- Forearm link of a desk robot; the bus lead runs inside it.
- Datum: the tube's root end, z = 0; mm.
- Root: a nylon socket with a pocket 30.2 x 20.3, 41 deep. Through each narrow side come M3 screws at z 7, 20.5 and 34.
- Wrist: two aluminium plates bear on the narrow sides, 30 apart, with M3 screws at z 154, 163 and 172. The wrist servo's tail starts at z 180.5, and the lead plugs into it from inside the tube.
- The lead enters from the left side, just past the socket, with its 10 x 4.5 plug on. A snap bush for a 12 hole in a 3 wall, with a head 14 across, protects it.
- Nuts can't be reached inside.
- Loads: 6.5 N m of bending in any direction, 4.4 N m of twist.
- 200 a year.

With no way to hold nuts, the wall itself must take the threads. The extruded section is therefore uneven: 3 mm in the narrow sides, which gives an M3 screw six turns, and 1.5 mm in the wide ones to save weight. Outside it is 30 x 20 mm, to suit socket and plates. The 24 x 17 mm inside passes the plug.

Each length is sawn to 176.5 mm, which leaves 4 mm to the servo's tail. Then it is drilled, tapped and anodised. It weighs about 90 g.

The cable hole, 12 mm across, is at z 49, so the bush's head just clears the socket. This is the weakest section. About 5.4 N m act there, and 5,400 / 920 = 6 MPa with a flat side down, or about 8 MPa at a corner when the forearm is half rolled. Stiffness and threads set the section, not strength.

A shallow groove runs along the middle of each narrow side.

The part in FreeCAD (millimetres):

```python
"""Follower forearm tube.

z = 0 lies 10 mm before the tube's root end, so each z here is 10 more than one counted from that end.
"""

import FreeCAD as App
import Part
from FreeCAD import Vector

X, Z = Vector(1, 0, 0), Vector(0, 0, 1)
SIDES = (1, -1)
FOLLOWER = dict(roll=74, forearm=298)
CABLE_HOLE = 12
WRIST_SERVO = dict(length=46, nose=12.5)
TUBE_W, TUBE_D, TUBE_R = 30, 20, 2
TUBE_WALL, TUBE_SIDE = 1.5, 3
TUBE_LINE = (1.6, 0.4)  # the groove along each narrow side
SOCKET_STOP = 10
FOLLOWER_FOREARM = dict(chain=FOLLOWER, servo=WRIST_SERVO, socket=51, port=-1, sleeve_screws=(-42, -51, -60))
SCREW_EDGE, TAIL_ROOM, PORT_PAST = 7, 4, 8


def rounded_bar(w, d, r, start, end):
    """A bar along Z, centred on the axis, with its long edges rounded."""
    bar = Part.makeBox(w, d, end - start, Vector(-w / 2, -d / 2, start))
    long_edges = [e for e in bar.Edges if e.BoundBox.ZLength > (end - start) / 2]
    return bar.makeFillet(r, long_edges)


def tail(servo):
    return servo["length"] - servo["nose"]


def tube_sizes(start, end, screws, port):
    """A tube's ends, its tapped holes in both sides (z), and its cable hole in one side (z, side)."""
    return dict(start=start, end=end, screws=screws, port=port)


def socket_screws(forearm):
    return SOCKET_STOP + SCREW_EDGE, (SOCKET_STOP + forearm["socket"]) / 2, forearm["socket"] - SCREW_EDGE


def tube_stop(forearm):
    """Where the tube's wrist end lies, from the wrist servo's axis."""
    return -tail(forearm["servo"]) - TAIL_ROOM


def forearm_tube(forearm):
    wrist = forearm["chain"]["forearm"] - forearm["chain"]["roll"]
    screws = [*socket_screws(forearm), *(wrist + z for z in forearm["sleeve_screws"])]
    return tube_sizes(SOCKET_STOP, wrist + tube_stop(forearm), screws, (forearm["socket"] + PORT_PAST, forearm["port"]))


FOLLOWER_FORE = forearm_tube(FOLLOWER_FOREARM)


def make_tube(start, end, screws, port):
    tube = rounded_bar(TUBE_W, TUBE_D, TUBE_R, start, end)
    tube = tube.cut(rounded_bar(TUBE_W - 2 * TUBE_SIDE, TUBE_D - 2 * TUBE_WALL, 1, start, end))
    for side in SIDES:
        groove = Part.makePolygon([
            Vector(side * TUBE_W / 2, -TUBE_LINE[0] / 2, start),
            Vector(side * (TUBE_W / 2 - TUBE_LINE[1]), 0, start),
            Vector(side * TUBE_W / 2, TUBE_LINE[0] / 2, start),
            Vector(side * TUBE_W / 2, -TUBE_LINE[0] / 2, start),
        ])
        tube = tube.cut(Part.Face(groove).extrude(Z * (end - start)))
    # each screw hole runs through both sides
    for z in screws:
        tube = tube.cut(Part.makeCylinder(3 / 2, TUBE_W + 2, Vector(-TUBE_W / 2 - 1, 0, z), X))
    # the cable hole goes from the middle out through one side
    return tube.cut(Part.makeCylinder(CABLE_HOLE / 2, TUBE_W / 2 + 1, Vector(0, 0, port[0]), X * port[1]))


result = make_tube(**FOLLOWER_FORE)
Part.show(result)
```
